One push-button starts and stops a floor robot, and an older user must find it at a glance on a white top. It works a switch on a circuit board below, whose round plunger is 3.5 mm across, with a 0.15 mm chamfer round its top, and clicks after 0.25 mm at 1.6 N. Taking the plunger's top as zero, the housing above has a 16.5 mm hole on the same axis, from 10.3 to 12.4 mm up; the button goes in from below before the board is there, and must neither fall out upward nor rest on the switch through the housing. Allow for a hard thumb press of 30 N. The need is 60,000 a year.

A bright cap on a white deck is easy to see, so the button is moulded in ABS, which takes chrome plate well. The cap is 16 mm across, with 0.25 mm of room all round for the plating and a slight tilt. Its crown stands 0.7 mm above the housing, enough for a finger to feel.

A hollow stem reaches down to the plunger. It ends in a small cup that surrounds the plunger by 1.5 mm with 0.18 mm of play, so an off-centre press cannot slip off. At 30 N the ring of contact, about 3.5 mm², carries under 10 MPa. The hollow also keeps the stem's walls near the thickness of the cap.

Two ears on the rim span 21 mm and cannot pass the hole. They sit 0.6 mm under the housing, so they hold the button in without pressing it on the switch.

The part in build123d (millimetres):

```python
"""Button. z runs up from the floor under the robot; the plunger's top, the brief's zero, is at z = 64.1."""

from build123d import *

SHELL_WALL = 2.2
COWL_Z = 76.5
BUTTON_D = 16
BUTTON_Z = 77.2
BOARD_Z = 53
BOARD_T = 1.6
TACT_H = 9.5


def rect(x0, x1, y0, y1, r=0):
    with BuildSketch() as s:
        with Locations(((x0 + x1) / 2, (y0 + y1) / 2)):
            RectangleRounded(abs(x1 - x0), abs(y1 - y0), r) if r else Rectangle(abs(x1 - x0), abs(y1 - y0))
    return s.sketch


def discs(d, *centres):
    with BuildSketch() as s:
        with Locations(*(centres or [(0, 0)])):
            Circle(d / 2)
    return s.sketch


def prism(sketch, start, end, draft=0, plane=Plane.XY, r=0):
    """The sketch as drawn at start, drawn out to end along the plane's normal, and narrowing on the way by draft; r rounds the edges of its end."""
    way, solids = Vector(0, 0, end - start), []
    for face in sketch.faces():
        solid = Solid.extrude(face.moved(Location((0, 0, start))), way)
        if draft:
            sides = [f for f in solid.faces() if abs(f.normal_at().Z) < 0.5]
            solid = solid.draft(sides, Plane((0, 0, start), z_dir=way), draft)
        if r:
            solid = solid.fillet(r, solid.edges().group_by(Axis.Z)[-1 if end > start else 0])
        solids.append(solid.moved(plane.location))
    return solids[0] if len(solids) == 1 else Part() + solids


def pad(sketch, start, end, draft=0, plane=Plane.XY, r=0):
    add(prism(sketch, start, end, draft, plane, r))


foot, seat, r = COWL_Z - SHELL_WALL - 1.7, BOARD_Z + BOARD_T + TACT_H, BUTTON_D / 2
with BuildPart() as button:
    with BuildSketch(Plane.XZ):
        with BuildLine():  # the hollow stem stands on the switch's plunger
            Polyline((0, BUTTON_Z - 1.6), (1.05, BUTTON_Z - 1.6), (1.2, seat), (1.93, seat), (2, seat - 1.5), (2.9, seat - 1.5), (3.05, BUTTON_Z - 1.7),
                     (r - 1.5, BUTTON_Z - 1.9), (r - 1.4, foot), (r, foot), (r - 0.06, COWL_Z - 0.1))
            ThreePointArc((r - 0.06, COWL_Z - 0.1), (r / 2 + 1, BUTTON_Z - 0.2), (2, BUTTON_Z))
            Polyline((2, BUTTON_Z), (0, BUTTON_Z), (0, BUTTON_Z - 1.6))
        make_face()
    revolve(axis=Axis.Z)
    pad(rect(-r - 2.5, r + 2.5, -3, 3, 1) - discs(BUTTON_D - 1), foot, foot + 1.2)  # ears, 0.6 under the cowl so that they never press the switch

result = button.part
```
